This bracket hangs one arm's reducer and motor under a robot's base plate and ends the arm's swing. Datum: the shoulder axis, x outward, y up, z = 0 at the bracket's face toward the arm, z positive toward the arm.

- Base plate at y = 72: M8 at x ±58, z −13 and −50; 6 mm pins at x ±40, z −31; an eye bolt's tip at x 18, z −12.
- Reducer, put in from behind: pilot 90, flange 118 seated at z −17, eight M5 on a 109 circle, first at 22.5°.
- Cover and gland plate at z −63: M4 at (±68, 60), (±54.5, −65) and (±34, −59).
- Two rubber stop pads, 24 × 16 × 8, centred at z 9. Their backs lie along (−38, −49.5) to (−34, −72.5) and (1.5, 72) to (−15.5, 50).
- A 6 mm gauge pin at (60, 0), from the arm's side.
- Torque 280 N m peak. The motor's heat leaves through this part.
- 900 a year.

Heat points to aluminium, though steel is three times as stiff, and 900 a year do not call for a casting. The bracket is milled from a 6061 block in three set-ups.

The body is a trapezoid, 154 mm wide under the plate and 124 mm at its arched foot. The wide top spreads the M8 screws: 280 N m over 116 mm is 2.4 kN, shared by two. The reducer's seat and the outline are cut in one set-up.

A 17 mm front wall carries the pilot and takes blind M5 threads 11 mm deep, so they do not open toward the arm. Behind it the bore widens to 126 mm. That stands 6 mm clear of the M5 threads, which leaves room for the tap's holder, and still leaves about 6 mm of side wall.

Two blocks stand 18 mm out of the front face to back the stop pads. They are one piece with the body, so a hard stop loads no extra screws.

CAD program (CadQuery, mm):

```python
"""Drive bracket."""

import math
import cadquery as cq

SHOULDER_R = 175
PITCH = {3: 0.5, 4: 0.7, 5: 0.8, 6: 1, 8: 1.25, 10: 1.5}
TAP_DRILL = {3: 2.5, 4: 3.3, 5: 4.2, 6: 5, 8: 6.8, 10: 8.5}
DRILL_POINT = 140
LEAD_IN = 0.5
DOWEL_D = 6
DOWEL_DEPTH = 9
SEAT_Z = 72
EYE_AT = (193, 45)
BRACKET_SCREWS = [(x, y) for x in (-58, 58) for y in (46, 83)]  # from the shoulder
BRACKET_DOWELS = [(x, 64) for x in (-40, 40)]  # a round dowel, then a diamond pin
BRACKET_Y, BRACKET_T = 33, 63
BRACKET_TOP_W, BRACKET_FOOT_W, BRACKET_FOOT, BRACKET_CROWN, BRACKET_CORNER_R = 154, 124, -70, -76, 5
BLOCK_H, BLOCK_TOP = 18, -15
BLOCK_FACE = ((-38, -49.5), (-34, -72.5))
UPPER_BLOCK_FACE, UPPER_BLOCK_BACK = ((1.5, SEAT_Z), (-15.5, 50)), -35
MASTER_AT = (60, 0)  # a 6 mm gauge pin through the arm into the bracket holds the arm level while its encoder is zeroed
REDUCER_Y = 20  # the output face; size 90 flange reducer
REDUCER_PILOT = 90
REDUCER_PCD = 109
REDUCER_NOSE = 30
REDUCER_ROOM_D = 126  # its wall stands 6 clear of the reducer's threads, for the tap's holder
GLAND_PLATE_SCREWS = [(-34, -59), (34, -59)]
COVER_SCREWS = [(68, 60), (-68, 60), (-54.5, -65), (54.5, -65)]


def polar(r, angle):
    return r * math.cos(math.radians(angle)), r * math.sin(math.radians(angle))


def circle_of(d, count, start=0):
    return [polar(d / 2, start + 360 / count * k) for k in range(count)]


def turned(profile):
    """A turned piece, from the (r, z) points of its half section."""
    return cq.Workplane("XZ").polyline(profile).close().revolve(360, (0, 0), (0, 1))


def point_of(d):
    return d / 2 / math.tan(math.radians(DRILL_POINT / 2))


def drilled(d, depth):
    """A blind hole that goes down from z = 0."""
    return turned([(0, 0), (d / 2, 0), (d / 2, -depth), (0, -depth - point_of(d))])


def tap_depths(d):
    """Depths of a blind thread and of its core hole."""
    thread = {3: 8, 4: 11, 5: 11, 6: 12, 8: 16}[d]
    return thread, thread + math.ceil(2 * PITCH[d])


def tapped(d):
    """A blind tapped hole that goes down from z = 0."""
    (thread, hole), core = tap_depths(d), TAP_DRILL[d]
    return turned([(0, 0), (d / 2, 0), (d / 2, -thread), (core / 2, -thread), (core / 2, -hole), (0, -hole - point_of(core))])


def at_height(points, z, down=True):
    """Places for holes on a level face; down is False on a face that looks down."""
    return [cq.Location((x, y, z), (0 if down else 180, 0, 0)) for x, y in points]


def holes(hole, places):
    """The same hole at each of the places."""
    return cq.Workplane("XY").pushPoints(places).eachpoint(lambda place: hole.val().moved(place))


BRACKET_WALL = REDUCER_Y + REDUCER_NOSE - BRACKET_Y
REDUCER_SCREWS = circle_of(REDUCER_PCD, 8, 22.5)
EYE_RELIEF = (11, 3)


def bracket_outline(height):
    """The bracket's outline, extruded from z = 0."""
    top, foot = BRACKET_TOP_W / 2, BRACKET_FOOT_W / 2
    return (
        cq.Workplane("XY")
        .moveTo(foot, BRACKET_FOOT)
        .lineTo(top, SEAT_Z)
        .lineTo(-top, SEAT_Z)
        .lineTo(-foot, BRACKET_FOOT)
        .threePointArc((0, BRACKET_CROWN), (foot, BRACKET_FOOT))
        .close()
        .extrude(height)
        .edges("|Z")
        .edges("<Y")
        .fillet(BRACKET_CORNER_R)
    )


def stop_block():
    a, b = (cq.Vector(*p) for p in BLOCK_FACE)
    high, low = a + (a - b) * ((BLOCK_TOP - a.y) / (a.y - b.y)), b + (b - a) * 0.3
    return (
        cq.Workplane("XY")
        .polyline([(high.x, high.y), (-BRACKET_TOP_W, BLOCK_TOP), (-BRACKET_TOP_W, low.y), (low.x, low.y)])
        .close()
        .extrude(BLOCK_H)
        .intersect(bracket_outline(BLOCK_H))
    )


def upper_stop_block():
    points = [*UPPER_BLOCK_FACE[::-1], *[(UPPER_BLOCK_BACK, y) for _, y in UPPER_BLOCK_FACE]]
    return cq.Workplane("XY").polyline(points).close().extrude(BLOCK_H)


def on_bracket_top(points):
    """Places on the bracket's top face. Here y runs along the shoulder axis toward the motor, from the arm's middle plane at z = 33."""
    return [cq.Location((x, SEAT_Z, BRACKET_Y - y), (-90, 0, 0)) for x, y in points]


pilot, room = REDUCER_PILOT / 2, REDUCER_ROOM_D / 2
reducer_bore = turned([(0, 0), (pilot, 0), (pilot, LEAD_IN - BRACKET_WALL), (pilot + LEAD_IN, -BRACKET_WALL), (room, -BRACKET_WALL), (room, -BRACKET_T), (0, -BRACKET_T)])

result = (
    bracket_outline(-BRACKET_T)
    .union(stop_block())
    .union(upper_stop_block())
    .cut(reducer_bore)
    .cut(holes(tapped(5), at_height(REDUCER_SCREWS, -BRACKET_WALL, False)))
    .cut(holes(tapped(4), at_height(COVER_SCREWS + GLAND_PLATE_SCREWS, -BRACKET_T, False)))
    .cut(holes(tapped(8), on_bracket_top(BRACKET_SCREWS)))
    .cut(holes(drilled(DOWEL_D, DOWEL_DEPTH), on_bracket_top(BRACKET_DOWELS) + at_height([MASTER_AT], 0)))
    .cut(holes(drilled(*EYE_RELIEF), on_bracket_top([(EYE_AT[0] - SHOULDER_R, EYE_AT[1])])))  # room for the lifting eye's tip
)
```
